- A point that catches on rough rock, one of six in a claw's pad. 270 a year.
- Datum: a mark on the spine's own axis, plus toward the rock.
- It slides in two 1.8 mm holes. The front one ends at +2.8, and the rear one starts at -7.8, the floor of the spring's chamber, and leaves the pad's back at about -9.6. Behind the back there is room for the tail to come out 5.8 mm.
- The point must stand at +8.9 when free and be able to sink 5.7 mm, flush with the pad.
- A stop face at +0.8 keeps it from falling out.
- Its coil spring is 3 mm outside and 2.6 inside, in a 3.6 mm chamber, and pushes it forward from the floor. Solid, it is about 1.4 mm long.
- Load: the six share a pull of 13 N, 20 degrees off square to the spine. One may catch alone.
- Stone dust, wear at the point.

The point has to stay sharp against stone and the shank has to slide in dust, so I take stainless steel 420, turned and then hardened.

The shank is 1.5 mm, loose in its 1.8 mm guides. If one spine takes all 13 N, it bends where it leaves the front guide: 12.2 N x 6.1 mm / 0.33 mm³ = 226 MPa, which hardened 420 carries. The last millimetre of the cone sees far more and will blunt, so spines are wear parts.

The cone's half angle is 12 degrees, ending in a 0.1 mm flat. A collar, 3 mm across and 0.6 thick, meets the stop face and takes the spring's push. Behind it a 2.4 mm spigot centres the spring. The spigot ends at -2.0, so it lands on the chamber floor after 5.8 mm, just past flush, with 2.2 mm left for the coils. They never go solid.

The tail ends at -9.6, level with the pad's back, and stays in its guide. It has a 0.2 mm chamfer.

The part in build123d (millimetres):

```python
"""Spine. A hardened needle that slides on its own spring. Along its axis it stands 5.7 proud of the pad, and it sinks flush at 0.8 N, before the spigot
stops it; under drag it locks in its two guides, and the spring carries none of the pull."""

from math import radians, tan
from build123d import *

SPINE_D = 1.5
SPINE_END = 0.2
SPINE_TIP, SPINE_CONE = 0.1, 12                                        # the point, and its half angle
SPINE_POINT, SPINE_SEAT, SPINE_FLOOR, SPINE_TAIL = 8.9, 0.8, -7.8, -9.6      # along the spine's axis, from the brief's datum
COLLAR_D, COLLAR_T, SPIGOT_D, SPINE_STROKE = 3, 0.6, 2.4, 5.8
SPINE_TAPER = SPINE_POINT - (SPINE_D - SPINE_TIP) / 2 / tan(radians(SPINE_CONE))      # where the point begins
SPINE_OUTLINE = [(SPINE_D / 2 - SPINE_END, SPINE_TAIL), (SPINE_D / 2, SPINE_TAIL + SPINE_END), (SPINE_D / 2, SPINE_FLOOR + SPINE_STROKE), (SPIGOT_D / 2, SPINE_FLOOR + SPINE_STROKE),
                 (SPIGOT_D / 2, SPINE_SEAT - COLLAR_T), (COLLAR_D / 2, SPINE_SEAT - COLLAR_T), (COLLAR_D / 2, SPINE_SEAT), (SPINE_D / 2, SPINE_SEAT),
                 (SPINE_D / 2, SPINE_TAPER), (SPINE_TIP / 2, SPINE_POINT)]

with BuildPart() as needle:
    with BuildSketch(Plane.XZ):
        Polygon((0, SPINE_TAIL), *SPINE_OUTLINE, (0, SPINE_POINT), align=None)
    revolve(axis=Axis.Z)

result = needle.part
```
